The coils of a small linear motor sit on the bare teeth of a laminated core. Each needs an insulating sleeve, which also serves as the base that the coil is wound on.

Measured from the tooth's root, on its centre line:
- Tooth: 8 thick, 20 long, straight. The core is 66 wide, but may come out two 0.5 mm sheets wider. Edges are as stamped.
- Next tooth: 26 away, with the same coil and sleeve.
- Winding: 8.2 thick all round, from 1 to 19 along the tooth. It is enamelled copper wire, at up to about 170 V between phases; the core is earthed.

Sleeve and coil are pushed on together from the tooth's tip. Epoxy is then poured round them under vacuum, and the windings may reach 90 °C. With twelve teeth in a vehicle and 400 vehicles a year, plan for 4,800.

Aramid paper, wound to a closed sleeve, insulates the coil from the earthed core. It stands far more than 90 °C and resists the stamped edges. Winding needs only a mandrel with two loose cheeks, which hold the end turns until they are bonded, and the sleeve has no open seam where a wire could reach the iron.

The wall is 0.5 mm. The slot between two teeth is 18 mm, and two windings, two walls and the play on both teeth take 2 × (8.2 + 0.5 + 0.1) = 17.6 mm. A 0.7 mm wall would use up the last 0.4 mm, and the coils would jam.

Inside, the sleeve measures 8.2 × 67.2 mm. That gives 0.1 mm of play on each flank of the tooth, so it slides on without tearing. A core that is two sheets over measures 67 mm, and still has 0.1 mm at each end of its width. A sleeve of 67 mm inside would have no play there, and might stick or tear on the stamped edges. Outside, the sleeve measures 9.2 × 68.2 mm; the coil is wound on it and follows, and the slot is not affected. The outer corners are rounded to 0.6 mm for the wire.

At 20 mm it covers the whole tooth and stands 1 mm beyond the winding at both ends, which keeps the outermost turns away from bare iron.

CAD program (CadQuery, mm):

```python
"""Tooth liner. Aramid paper, wound to a sleeve on which the coil is wound.

Origin at the tooth's root, on its centre line; the tooth points to -z.
"""

import cadquery as cq

TOOTH_PITCH = 26
TOOTH_W = 8
TOOTH_H = 20
STACK_W = 66
STACK_ROOM, LINER_PLAY = STACK_W + 1, 0.1  # width of a core that is two sheets over; play on each side of the tooth
LINER_T = 0.6


def round_tooth(over, teeth=1):
    """What lies within a distance of so many teeth."""
    return (
        cq.Sketch()
        .rect((teeth - 1) * TOOTH_PITCH + TOOTH_W + 2 * over, STACK_ROOM + 2 * over)
        .vertices()
        .fillet(over)
        .reset()
    )


result = (
    cq.Workplane("XY")
    .placeSketch(round_tooth(LINER_T).rect(TOOTH_W + 2 * LINER_PLAY, STACK_ROOM + 2 * LINER_PLAY, mode="s"))
    .extrude(-TOOTH_H)
)
```
